When no cable is plugged in, this part closes the data socket of a workshop gauge against water jets and oil. It lies in a recess of 20 x 7.3 mm in the case's flat side, 2.2 mm deep at its middle, and must not stand out beyond the case's widest outline. Lands 0.9 mm high beside each screw stop it, and a gasket 1.25 mm thick when free lies between them. Two 1.6 mm countersunk screws with 3.0 mm heads, 14 mm apart on the long centreline, pull 20 N each; 30,000 covers are needed a year.

Depth decides this part. Of the recess's 2.2 mm the lands take 0.9, so a plate of 1.3 mm ends level with the case. The lands also set the gasket at 0.9 mm, a squeeze of 28%, however hard the screws are turned.

It is a flat ABS moulding, 19.7 x 7 mm, which leaves 0.15 mm all round in the recess. The corners have a radius of 0.6 mm and the outer edge is rounded by 0.2.

The screw holes are 1.8 mm, with 90 degree countersinks 3.4 mm wide that take the heads flush. Under each countersink 0.5 mm of straight hole is left.

The inner face is plain, so the gasket bears on one flat surface. The gate sits in the middle of that face, inside the gasket's ring, where its stub crosses no seal.

The part in CadQuery (millimetres):

```python
"""Port cover."""

import cadquery as cq

PORT_L = 19.7
DOOR_H = 7
DOOR_T = 1.3
DOOR_R = 0.6
PORT_SCREW_X = 7
DOOR_SINK_D = 3.4
DOOR_SCREW_D = 1.6
length = PORT_L
screw_x = PORT_SCREW_X

plate = (
    cq.Workplane("XY")
    .box(length, DOOR_H, DOOR_T, centered=(True, True, False))
    .edges("|Z")
    .fillet(DOOR_R)
    .faces(">Z")
    .edges()
    .fillet(0.2)
    .faces(">Z")
    .workplane(origin=(0, 0, DOOR_T))
    .pushPoints([(-screw_x, 0), (screw_x, 0)])
    .cskHole(DOOR_SCREW_D + 0.2, DOOR_SINK_D, 90)
)

result = plate
```
